A motor hangs under the end of each arm of a hexacopter, and this piece joins the two. The origin is where the rotor's axis crosses the arm's; x points outward.

- The arm is a 45 mm carbon tube ending at x 26, with 3.1 mm holes in its sides at -39.
- The motor's foot, 64 across, lies 29 below the axis, with M4 threads at ±28, ±28. Its screws go in from above.
- A speed controller's 4 mm floor lies in the same plane, with M3 clearance holes at x -39, y ±17.
- A lamp's 44.8 mm spigot enters the outer end by 19 mm, up to a shoulder at x 46. It has screw holes in its sides at 42.
- A flat bracket rests 34 above the axis, with M3 holes at x -34, -5 and 24, y ±11.

The rotor lifts with 250 N and twists with 14 N·m. Rain must drain. We build 600 a year.

Ring, motor pad and top lugs share one section along the arm. That suits an extruded 6063-T6 profile: 600 pieces of 92 mm use about 55 m a year. Sawing and milling do the rest.

The bore is 45.15, with lead-ins, inside a 51 mm body. A 2.4 slit through the top lugs lets two M4 screws and one M3 pinch the tube. Friction needn't keep the rotor upright, because M3 screws enter the tube's side holes.

The slit stops at a cut across the top, from x 28 to 38. The ring beyond it stays whole and round for the lamp.

The pad is 56 wide and grows to 66 at four ears, where the motor's screws pass. The 14 N·m is 14 / (4 × 0.0396) = 88 N on each screw, which a 5 mm ear bears easily.

Three windows a side save about 9 g. They and two small side holes don't drain the bore: they end 13 above its lowest line, and the cut across the top lets rain in round the lamp's spigot. It gathers in the gap between the tube's end at x 26 and the spigot's at 27. The motor's foot would shut a plain hole under this gap, and the spigot would cover one outside the foot, with only 0.18 to spare all round. So a 3 mm slot goes from the bore straight down through the pad, at y 0 from x 25 to 36.5: it starts under the gap, and its last 4.5 lie open beyond the foot's edge at x 32.

The part in CadQuery (millimetres):

```python
"""Pod clamp. It is built 650 further out than in the brief: the rotor's axis stands at x 650."""

import cadquery as cq

ROTOR_X = 650
PITCH = {2.5: 0.45, 3: 0.5, 4: 0.7, 5: 0.8, 6: 1}
CLEAR = {2.5: 2.9, 3: 3.4, 4: 4.5, 5: 5.5, 6: 6.6}
TUBE_PLAY = 0.15
LEAD_IN = 0.5
TUBE_D = 45
POD_START, POD_END, POD_D, PAD_DOWN, PAD_W, POD_TOP, POD_LUGS = 604, 696, 51, 29, 56, 34, 30
LAMP_WINDOW, POD_WINDOWS = (678, 688), (626, 646, 666)
POD_KEY_X, LAMP_SCREW_X, POD_PINCH_X, POD_PINCH_Z = 611, 692, (630.5, 659.5), 29
POD_PAD_T, POD_EAR, POD_DRAIN = 5, 10, (656, -8, 3)
POD_OUTLET = (675, 686.5, 3)  # start, end and width of the slot that drains the bore, from the tube's end to beyond the motor's foot
POD_NOSE_L, POD_NOSE_W, POD_NOSE_R = 8, 12, 4.5  # where the pinch lugs stand out from under the bracket
BRACKET_X = 645
BRACKET_SCREWS = [(x, y) for x in (-29, 0, 29) for y in (-11, 11)]
MOTOR_SCREWS = [(x, y) for x in (-28, 28) for y in (-28, 28)]
TAIL_SCREWS = [(-39, -17), (-39, 17)]


def blind_threads(places, m, depth):
    thread = places.circle(m / 2).extrude(depth)
    return thread.union(places.circle((m - PITCH[m]) / 2).extrude(depth + 3 * PITCH[m]))


POD_WINDOW, POD_WINDOW_Z, POD_SLIT, LAMP_WINDOW_Z = (11, 20), 1, 2.4, 14
POD_NOSE_SCREW = (POD_START + POD_NOSE_L / 2, POD_TOP - POD_NOSE_R)
POD_EARS_W = 2 * MOTOR_SCREWS[-1][1] + POD_EAR
POD_L = POD_END - POD_START

nose = (
    cq.Workplane("YZ", origin=(POD_START, 0, 0))
    .circle(POD_D / 2)
    .extrude(POD_NOSE_L)
    .union(
        cq.Workplane("XY", origin=(POD_START, 0, 0))
        .box(POD_NOSE_L, POD_NOSE_W, POD_TOP, centered=(False, True, False))
    )
    .edges("|X").edges(">>Z[-2]").fillet(2.5)
    .edges("<X and >Z").fillet(POD_NOSE_R)
)
lugs = cq.Workplane("XY", origin=(POD_START + POD_NOSE_L, 0, 0)).box(
    LAMP_WINDOW[0] - POD_START - POD_NOSE_L, POD_LUGS, POD_TOP, centered=(False, True, False)
)

foot = cq.Workplane("XY", origin=(ROTOR_X, 0, -PAD_DOWN))
pad = foot.rect(POD_L, PAD_W - 10).extrude(20)
ears = (  # for the motor's screws
    foot.rect(POD_L, PAD_W)
    .extrude(POD_PAD_T)
    .rarray(2 * MOTOR_SCREWS[-1][0], 1, 2, 1)
    .rect(POD_EAR, POD_EARS_W)
    .extrude(POD_PAD_T)
    .edges("|Z and (not (<X or >X))")
    .fillet(2.45)
)

# For the tube, with its play and a lead-in at each end
bore_r = (TUBE_D + TUBE_PLAY) / 2
bore = (
    cq.Workplane("XY")
    .polyline([
        (POD_START, 0),
        (POD_START, bore_r + LEAD_IN),
        (POD_START + LEAD_IN, bore_r),
        (POD_END - LEAD_IN, bore_r),
        (POD_END, bore_r + LEAD_IN),
        (POD_END, 0),
    ])
    .close()
    .revolve(360, (0, 0, 0), (1, 0, 0))
)

pod = (
    cq.Workplane("YZ", origin=(POD_START, 0, 0))
    .circle(POD_D / 2)
    .extrude(POD_L)
    .union(nose)
    .union(lugs)
    .union(pad)
    .union(ears)
    .cut(bore)
)

# Lamp window, slit and side windows
pod = pod.cut(
    cq.Workplane("XY", origin=(sum(LAMP_WINDOW) / 2, 0, LAMP_WINDOW_Z))
    .box(LAMP_WINDOW[1] - LAMP_WINDOW[0], PAD_W, POD_TOP, centered=(True, True, False))
)
pod = pod.cut(
    cq.Workplane("XY", origin=(POD_START, 0, 0))
    .box(2 * (LAMP_WINDOW[0] - POD_START), POD_SLIT, POD_TOP, centered=(True, True, False))
)
pod = pod.cut(
    cq.Workplane("XZ")
    .pushPoints([(x, POD_WINDOW_Z) for x in POD_WINDOWS])
    .slot2D(POD_WINDOW[1], POD_WINDOW[0], 90)
    .extrude(PAD_W, both=True)
)

# Drains, keys and lamp screws go through both flanks
for x, z, d in (POD_DRAIN, (POD_KEY_X, 0, 3), (LAMP_SCREW_X, 0, 2.5)):
    pod = pod.cut(cq.Workplane("XZ").center(x, z).circle(d / 2).extrude(POD_D / 2, both=True))

pod = pod.cut(  # up through the pad into the bore
    cq.Workplane("XY", origin=(sum(POD_OUTLET[:2]) / 2, 0, -PAD_DOWN))
    .slot2D(POD_OUTLET[1] - POD_OUTLET[0], POD_OUTLET[2])
    .extrude(PAD_DOWN)
)

# Pinch screws: clearance in the lug at -y, thread in the other
for screws, m, lug in (
    ([(x, POD_PINCH_Z) for x in POD_PINCH_X], 4, POD_LUGS),
    ([POD_NOSE_SCREW], 3, POD_NOSE_W),
):
    pod = pod.cut(cq.Workplane("XZ").pushPoints(screws).circle(m / 2).extrude(lug / 2, both=True))
    pod = pod.cut(cq.Workplane("XZ").pushPoints(screws).circle(CLEAR[m] / 2).extrude(lug / 2))

bracket_seat = cq.Workplane(cq.Plane((BRACKET_X, 0, POD_TOP), (1, 0, 0), (0, 0, -1)))
pod = pod.cut(blind_threads(bracket_seat.pushPoints(BRACKET_SCREWS), 3, 7))
pod = pod.cut(foot.pushPoints(MOTOR_SCREWS).circle(CLEAR[4] / 2).extrude(POD_PAD_T))
pod = pod.cut(blind_threads(foot.pushPoints(TAIL_SCREWS), 3, 7))

result = pod
```
